The arm shows its state by blue light round the top of its wrist, and people must see it from every side. Design the piece that brings the light out.

Z = 0 is the sill of three windows in the plastic cap's crown. Each spans 76° at the sill, centred on 0°, 120° and 240°, and is open at the top; its sides widen upward at 1.5°. The crown is Ø78 outside. Its round pocket is Ø73.1 at the sill and Ø73.4 at Z = 4.5, where a flat panel closes everything.

The lamps sit on the edge of a Ø62 board below and inside; keep Ø66 free for them. The piece is bonded in and must close the windows against splashes and knocks. One per arm, 1,000 a year.

Three windows could take three lenses, but one ring with three lugs is a single moulding and sets all three at once. Polycarbonate passes the light and stands knocks.

The ring lies in the pocket with about 0.3 mm of room all round for adhesive. It is 4.5 mm high, so its top is level with the crown and the panel closes on both. Its wall is about 1.5 mm, and its bore of 69.4 mm or more stays clear of the lamps.

Each lug spans 75.4°, which leaves 0.2 mm at either end, and reaches out to Ø78, flush with the crown at the top. The lugs rest on the sills, so these set the height. All upright faces have 1.5° of draft, the same as the windows, so the gaps stay even from sill to top.

The part in CadQuery (millimetres):

```python
"""Light ring. The windows' sill, which is Z = 0 in the brief, lies at Z = 75.5 here."""

from math import cos, degrees, radians, sin, tan
import cadquery as cq

COVER_WALL = 2.5


def polar(r, angle, z=0.0):
    return cq.Vector(r * cos(radians(angle)), r * sin(radians(angle)), z)


def turn(corners):
    """Revolves a section (r, z) about Z."""
    return cq.Workplane("XZ").polyline(corners).close().revolve(360, (0, 0), (0, 1))


CROWN_D = 78
CROWN_TOP = 80
LIGHT_Z, LIGHT_SPAN, LIGHT_ANGLES, LIGHT_BORE = 75.5, 76, (0, 120, 240), 67.4
POCKET_D = CROWN_D - 2 * COVER_WALL
MOULD_DRAFT = tan(radians(1.5))


def sector(angle, span, z0, z1, draft=0.0):
    """A wedge about Z that widens upward."""
    def outline(z):
        half = span / 2 + degrees(draft * (z - z0) / (CROWN_D / 2))
        return cq.Wire.makePolygon(
            [polar(20, angle - half, z), polar(70, angle - half, z), polar(70, angle + half, z), polar(20, angle + half, z)],
            close=True,
        )
    return cq.Solid.makeLoft([outline(z0), outline(z1)], True)


def make_light_ring():
    rise, inner = CROWN_TOP - LIGHT_Z, POCKET_D / 2 - 0.15
    lean = rise * MOULD_DRAFT
    lugs = turn([(inner - 1, LIGHT_Z), (CROWN_D / 2 - lean, LIGHT_Z), (CROWN_D / 2, CROWN_TOP), (inner - 1, CROWN_TOP)])
    light = turn([(LIGHT_BORE / 2 + 1 + lean, LIGHT_Z), (inner - lean, LIGHT_Z), (inner, CROWN_TOP), (LIGHT_BORE / 2 + 1, CROWN_TOP)])
    for a in LIGHT_ANGLES:
        wedge = sector(a, LIGHT_SPAN - 0.6, LIGHT_Z - 1, CROWN_TOP + 1, MOULD_DRAFT)
        light = light.union(lugs.intersect(cq.Workplane(obj=wedge)))
    return light


result = make_light_ring()
```
